One of two parallel shafts that guide the carriage of an air slide; it also fixes the distance between the two end plates.

- Two ball bushings, bore 16 mm, run directly on it over a 140 mm stroke.
- The plates' inner faces stand 228 mm apart. Each has a 16 mm seat, 2.5 mm deep. Behind the seat is a 5.7 mm web with a 9 mm hole, and room beyond for a screw head up to 13 mm across.
- Load: 104 N across the shaft, worst at mid-span. Braking at either end of travel also twists the carriage: up to 435 N sideways on each bushing, opposed, 41 mm apart.
- The joints must stay tight under reversing shocks.
- Air with some carton dust, 5 to 50 °C.
- Quantity: 2,000 a year.

Balls roll on this surface, so it has to be hard, round and rust-resistant: 100Cr6, turned, induction hardened, ground to 15.97 mm and hard chromed up to 16 mm.

The length is 228 + 2 x 2.5 = 233 mm, so both end faces bear in their seats and set the plates' distance. At mid-span it bends 104 x 228³ / (48 x 206,000 x 3,217) = 0.04 mm. Braking adds at most 435 x 41 / 402 = 44 MPa.

Each end takes an M8 x 20 screw through the plate's web. A thread right at the face would leave only the 5.7 mm web to stretch, and such a short screw loosens easily. I drill the first 4 mm out to 9 mm. The screw then stretches over 9.7 mm and still engages 10.3 mm of steel. At 1.2 diameters that stretch is still short for reversing shocks, so each screw also gets medium thread locker and is tightened to 12 N m. The thread runs to 17 mm, so the screw can't bottom. Chamfers of 0.5 mm lead the shaft into bushings and seats.

The model, in CadQuery:

```python
"""Solid shaft."""

import cadquery as cq

STROKE = 140
SHAFT_SEAT_D = 16
SHAFT_D = SHAFT_SEAT_D - 0.03  # as ground; the hard chrome brings it to 16 g6
BLOCK_L = 86
END_GAP = 1  # carriage to plate, on the stop bolt
SPAN = BLOCK_L + STROKE + 2 * END_GAP
EDGE = 0.3
LEAD = 0.5
CORE = {3: 2.5, 6: 5, 8: 6.8}  # tap drills of ISO coarse threads, by thread size
SHAFT_SEAT = 2.5
END_M = 8
END_CLEAR = 9
SOLID_L, SOLID_THREAD, SOLID_DRILLED = SPAN + 2 * SHAFT_SEAT, 17, 21
SOLID_RELIEF = 4  # clearance bore ahead of each thread: the M8 screw stretches over 9.7 and engages 10.3


def relieved(part, end, m, thread, drilled, clear, relief):
    """A tapped hole that starts below a clearance bore, so that its screw stretches over more than a diameter."""
    part = part.faces(end).workplane().cboreHole(m, clear, relief, thread)
    part = part.faces(end).workplane().hole(CORE[m], drilled)
    return part.faces(end).edges(cq.selectors.RadiusNthSelector(0)).chamfer(EDGE)


shaft = cq.Workplane("XY").circle(SHAFT_D / 2).extrude(SOLID_L).edges("%CIRCLE").chamfer(LEAD)
for end in ("<Z", ">Z"):
    shaft = relieved(shaft, end, END_M, SOLID_THREAD, SOLID_DRILLED, END_CLEAR, SOLID_RELIEF)

result = shaft
```
